A pair of levers carries the piston drive's overrun to the tip stripper of a pipette. Design one that serves both sides; we need 6,000 a year.

The datum is the pivot, a fixed Ø2 pin. A leg of the piston plate comes straight down 93 mm behind it, meets the lever 6.2 mm above the axis and pushes on for 10 mm. The stripper's pusher stands 56.25 mm behind the pin, its top 2.0 mm below the axis. It must go down 6.0 mm against 17 N, half of 30 N for the tips and 4 N for the springs, which then lift it back.

At rest the lever must not rise, or the leg would touch it during blow-out. A fixed ledge 10.25 mm below the axis, reaching 4 mm ahead of it, can serve as a stop.

From 69 mm behind the pin forward, a deck lies 4.4 mm above the axis. The block below is 8.4 mm under it. At the pivot there is 2.7 mm of width.

Deck and block leave 12.8 mm of height, and the lever drops 6.0 mm at the pusher. That allows a depth of 6 mm there, with 0.4 mm clear above and below. The beam is deepest at this point and slimmer toward the tail.

The leg presses with 17 × 56.25 / 93 = 10 N. The most stressed section is 22 mm from the tail and 4.05 mm high: 220 / (2.5 × 4.05² / 6) = 32 MPa. Stainless steel carries that easily, and glass-filled nylon would too.

A nylon lever 2.4 mm thick would be too limber, though. With a mean depth of 5 mm (2.4 × 5³ / 12 = 25 mm⁴) and the 6,000 MPa of nylon that has taken up moisture, its tail would bend 10 × 36.75² × 93 / (3 × 6,000 × 25) = 2.8 mm. That would cost 2.8 × 56.25 / 93 = 1.7 mm at the pusher, which would go down only 4.3 mm against 17 N instead of 6.0 mm.

So the lever is laser-cut from 2.5 mm stainless steel sheet. At 200,000 MPa and 26 mm⁴ the tail bends 10 × 36.75² × 93 / (3 × 200,000 × 26) = 0.08 mm. That costs 0.05 mm at the pusher, which goes down 10 × 56.25 / 93 - 0.05 = 6.0 mm. The sheet fits the 2.7 mm gap with 0.2 mm to spare, and one flat piece serves both sides. Its edges are tumbled smooth, so that the lobes don't score leg and pusher, and the pivot hole is reamed and greased. A lever weighs 9 g; the pair adds 16 g to what nylon would weigh.

Both contacts are round lobes of 2 mm radius, because the lever tilts 6° while leg and pusher move straight. The tail's centre starts 4.2 mm above the pivot and ends 5.8 mm below, so it hardly shifts lengthwise under the leg.

The Ø2.2 pivot hole turns freely on the pin, in an eye with 1.9 mm of wall. A heel reaches down to the ledge, but it is only a coarse stop for the tail. It bears 3.5 mm ahead of the pin, so the hole's 0.1 mm of play would let the tail rise 0.1 × 93 / 3.5 = 2.7 mm. The deck catches the beam sooner, with the tail 0.4 × 93 / 69 = 0.5 mm up. While the pipette is upright, the lever's own weight keeps it down on the pusher; tipped over, the leg may touch it in the last 0.5 mm of blow-out and press it back.

The part in build123d (millimetres):

```python
"""Ejector lever. One lobe lies under a leg of the piston plate, the other on a pusher of the stripper; its heel stands on the ledge (the block's tongue) at rest.
The pivot's axis runs along x at y = 90, z = 43.4; y points ahead and z up."""

from build123d import *

CHANNELS, PITCH = 16, 4.5
ROW_MID = (CHANNELS - 1) * PITCH / 2
PLATE_T = 2.5
MANIFOLD_Z = 27
GASKET_T = 1.5
GASKET_SQUEEZE = 0.35
BEAD_H = 0.5
GASKET_GAP = GASKET_T - GASKET_SQUEEZE + BEAD_H
SEAT_Z = MANIFOLD_Z + PLATE_T
BLOCK_Z = SEAT_Z + GASKET_GAP
AXIS_Y = -3
LEVER_T = 2.5  # stainless steel sheet; nylon would bend too far
LOBE_R = 2
TAIL_Z = 47.6
PIVOT_D = 2
PIVOT_Y = 90
PIVOT_Z = 43.4
TONGUE_Z = BLOCK_Z + 2

with BuildPart() as lever:
    with BuildSketch(Plane.YZ):
        Polygon((AXIS_Y, TAIL_Z - LOBE_R), (ROW_MID, PIVOT_Z - 1.6), (PIVOT_Y, PIVOT_Z - 2), (PIVOT_Y, PIVOT_Z + 2), (ROW_MID + 10, PIVOT_Z + 4), (ROW_MID - 15, PIVOT_Z + 4),
                (AXIS_Y, TAIL_Z + 1), align=None)
        Polygon((PIVOT_Y - 2, PIVOT_Z), (PIVOT_Y + 1, TONGUE_Z + 1), (PIVOT_Y + 2.5, TONGUE_Z), (PIVOT_Y + 3.5, TONGUE_Z), (PIVOT_Y + 2.8, PIVOT_Z), align=None)
        with Locations((AXIS_Y, TAIL_Z), (ROW_MID, PIVOT_Z)):
            Circle(LOBE_R)
        with Locations((PIVOT_Y, PIVOT_Z)):
            Circle(3)
            Circle(PIVOT_D / 2 + 0.1, mode=Mode.SUBTRACT)
    extrude(amount=LEVER_T)

result = lever.part
```
